In an outer-rotor motor, this part joins the magnet ring to the shaft and passes 10 N m. Depths run rearward from its seat on the shaft, which has a 31 mm pilot, four M4 threads on a 40 mm circle and a 2 mm dowel on the same circle, midway between two threads; there it also presses on a bearing's inner ring of 50 mm bore, 0.04 mm proud, and passes a 1,560 N pull from the shaft to it. Fixed screw heads reach down to 5.2 mm, outside a 61 mm circle. The steel ring, 121.2 mm inside and 124.4 mm outside, begins at 10.5 mm. Its 42 magnets, 7.2 mm wide and 1.6 mm thick, begin at 13 mm and need even spacing. Inside them stands a 117 mm stator whose windings reach up to 10.5 mm. Low mass matters; 400 a year.

The web has to fit between fixed screw heads and windings. At 2 mm thick, from 6.5 to 8.5 mm deep, it keeps 1.3 mm to the one and 2 mm to the other. Eight 28 mm windows lighten it. The spokes between them are 4.5 mm wide at the narrowest, 39.3 mm from the axis, and carry 10 / (8 × 0.0393) = 32 N each there.

It is turned and milled from 6061-T6, with the ring's spigot and the shaft's pilot cut in one chucking so that the magnets run true. A 53 mm boss presses on the bearing's inner ring, and a 3 mm plate inside it takes the M4 screws.

The steel ring is bonded over a 4 mm spigot and stops against a shoulder. The spigot's end has 42 notches, 7.4 mm wide and 1.5 mm deep. The fingers between them space the magnets and back up their glue; each magnet pushes with only about 4 N.

The part in CadQuery (millimetres):

```python
"""Rotor bell. Carries the rotor ring on the hub. The fingers on its rim space the magnets and take their torque.

z = 0 is the notched end of the spigot, and z rises toward the front: the seat on the shaft is at z = 14.5.
The Z_... values count from the motor's rear face instead, where the seat is at 41.
"""

from math import cos, radians, sin
import cadquery as cq

LEAD_IN, EDGE = 0.5, 0.3  # chamfers at seats, and at small edges
SLIP = 0.04
GLUE = 0.1
DOWEL = 2
DOWEL_HOLE = DOWEL + GLUE
Z_FRONT_BEARING = 41
STATOR_D = 117
Z_STACK = 9
POLES = 42
AIR_GAP = 0.5
POLE_T = 1.6
POLE_H = 19
YOKE_T = 1.6
YOKE_H = 21.5
YOKE_BORE = STATOR_D + 2 * (AIR_GAP + POLE_T)
YOKE_D = YOKE_BORE + 2 * YOKE_T
Z_WEB, WEB_T, WEB_D, BELL_BORE, FINGER_H, FINGER_GAP = 34.5, 2, 116, 118.4, 1.5, 7.4
Z_BELL = Z_STACK + POLE_H - FINGER_H
BELL_H, BELL_SPIGOT, BELL_TOP = Z_WEB - Z_BELL, Z_STACK + YOKE_H - Z_BELL, Z_FRONT_BEARING - Z_BELL
BELL_PILOT, BELL_RECESS_D, BELL_PLATE_T = 31, 49, 3
BELL_SCREW_N = 4
BELL_CLEAR = 4.5
BELL_SCREW_ANGLE, BELL_DOWEL_ANGLE = 22.5, 67.5  # the dowel is midway between two screws
WINDOW_N, WINDOW_D, WINDOW_PCD = 8, 28, 85
FLANGE_PCD = 40
HUB_COLLAR_D = 53


def polar(radius, angle):
    return radius * cos(radians(angle)), radius * sin(radians(angle))


def spigot(d, start, end, chamfer=LEAD_IN):
    """An outside diameter with its lead-in at start."""
    return [(d / 2 - chamfer, start), (d / 2, start + (chamfer if end > start else -chamfer)), (d / 2, end)]


def bore(d, start, end, chamfer=LEAD_IN):
    """An inside diameter with its lead-in at start."""
    return [(d / 2 + chamfer, start), *spigot(d, start, end, chamfer)[1:]]


def plain(d, start, end):
    return [(d / 2, start), (d / 2, end)]


BELL_FRONT = [*spigot(HUB_COLLAR_D, BELL_TOP, BELL_H, EDGE), (WEB_D / 2, BELL_H), (YOKE_D / 2, BELL_SPIGOT + LEAD_IN)]
BELL_REAR = [*spigot(YOKE_BORE - SLIP, 0, BELL_SPIGOT, EDGE), *plain(YOKE_D, BELL_SPIGOT, BELL_SPIGOT + LEAD_IN)]
BELL_INSIDE = [*plain(BELL_BORE, 0, BELL_H - WEB_T - (BELL_BORE - WEB_D) / 2), (WEB_D / 2, BELL_H - WEB_T),
               *bore(BELL_RECESS_D, BELL_H - WEB_T, BELL_TOP - BELL_PLATE_T, EDGE), *plain(BELL_PILOT, BELL_TOP - BELL_PLATE_T, BELL_TOP - LEAD_IN)]
BELL_MOUTH = bore(BELL_PILOT, BELL_TOP, BELL_TOP - LEAD_IN)


def half_section(front, rear, rear_bore, front_bore=()):
    """The outline that the four contours of a turned piece enclose."""
    points = dict.fromkeys((round(r, 4), round(z, 4)) for r, z in (*rear, *front[::-1], *front_bore, *rear_bore[::-1]))
    return cq.Workplane("XZ").polyline(list(points)).close()


section = half_section(BELL_FRONT, BELL_REAR, BELL_INSIDE, BELL_MOUTH)
bell = (
    section.revolve(360, (0, 0, 0), (0, 1, 0))
    .copyWorkplane(cq.Workplane("XY"))
    .polarArray(BELL_BORE / 2, 0, 360, POLES)
    .rect(FINGER_GAP, FINGER_GAP)
    .cutBlind(FINGER_H)
    .polarArray(WINDOW_PCD / 2, 0, 360, WINDOW_N)
    .circle(WINDOW_D / 2)
    .cutBlind(BELL_TOP)
    .polarArray(FLANGE_PCD / 2, BELL_SCREW_ANGLE, 360, BELL_SCREW_N)
    .circle(BELL_CLEAR / 2)
    .cutBlind(BELL_TOP)
    .pushPoints([polar(FLANGE_PCD / 2, BELL_DOWEL_ANGLE)])
    .circle(DOWEL_HOLE / 2)
    .cutBlind(BELL_TOP)
)

result = bell
```
